Small retaining part, 3,000 a year. It keeps a damper cartridge from climbing out of the head of a pallet stopper, and it comes off when the damper is changed.

Datum is the cartridge's axis, at the level of the seat in the head. The seat is flat, lies behind the axis between walls 20.6 mm apart, and ends at the head's rounded outer edge, 21.3 mm back. It has two M4 threads, 17.5 mm back and 8 mm apart.

The cartridge's upper collar ends 0.5 mm below the seat. It is 20 mm in diameter with two opposite flats 17 mm apart, and a 16 mm neck rises from it. Users turn the cartridge through 270°, so the flats may face anywhere. It must turn freely and stay held throughout.

The cartridge and its fittings weigh about 0.14 kg; only small jolts act upward. A lever's heel passes 8 mm above the seat.

A few newtons of jolt need no more than a flat plate: 2 mm S235, laser-cut, deburred and blackened. Screw heads of 4 mm on top of it stay 2 mm below the passing heel.

The difficulty is the collar's flats. With a flat turned to the back, the collar reaches only 8.5 mm there, and a plate that held just that spot would let go. So a 17 mm notch goes round the neck, and its two arms reach forward to 3 mm behind the axis. They cover about 140° of the collar, while one flat takes away only 64°. Some of the rim, up to 1.5 mm wide, always lies under the plate.

The notch clears the neck by 0.5 mm all round, so the cartridge turns freely. The plate is 20 mm wide for the 20.6 mm seat and follows its rounded end. Holes of 4.5 mm give the M4 screws play.

CAD program (CadQuery, mm):

```python
"""Keeper."""

import math
import cadquery as cq

SIDES = (-1, 1)


def sin(angle):
    return math.sin(math.radians(angle))


def cos(angle):
    return math.cos(math.radians(angle))


def tan(angle):
    return math.tan(math.radians(angle))


BACK_R = 18.2
BACK_Y = 21.3
BACK_ANGLE = 40
KEEPER_W, KEEPER_T, KEEPER_NOSE, KEEPER_NOTCH, KEEPER_R = 20, 2, 3, 17, 0.6
KEEPER_SCREW = (4, 17.5)
KEEPER_CLEAR = 4.5


def back_outline(y_from):
    """Plan of the head's rounded back, which the keeper follows."""
    x, y = BACK_R * cos(BACK_ANGLE), BACK_R * sin(BACK_ANGLE)
    flat = x - (BACK_Y - y) * tan(BACK_ANGLE)
    edge = KEEPER_W / 2
    shoulder = y + (x - edge) / tan(BACK_ANGLE)
    return [
        (edge, y_from),
        (edge, shoulder),
        (flat, BACK_Y),
        (-flat, BACK_Y),
        (-edge, shoulder),
        (-edge, y_from),
    ]


keeper = (
    cq.Workplane("XY")
    .polyline(back_outline(KEEPER_NOSE))
    .close()
    .extrude(KEEPER_T)
    .edges("|Z")
    .edges(">Y")
    .fillet(3)
)
keeper = keeper.cut(cq.Workplane("XY").circle(KEEPER_NOTCH / 2).extrude(KEEPER_T))
keeper = keeper.edges("|Z").edges("<Y").fillet(KEEPER_R)
keeper = (
    keeper.faces(">Z")
    .workplane(origin=(0, 0, KEEPER_T))
    .pushPoints([(side * KEEPER_SCREW[0], KEEPER_SCREW[1]) for side in SIDES])
    .hole(KEEPER_CLEAR)
)

result = keeper
```
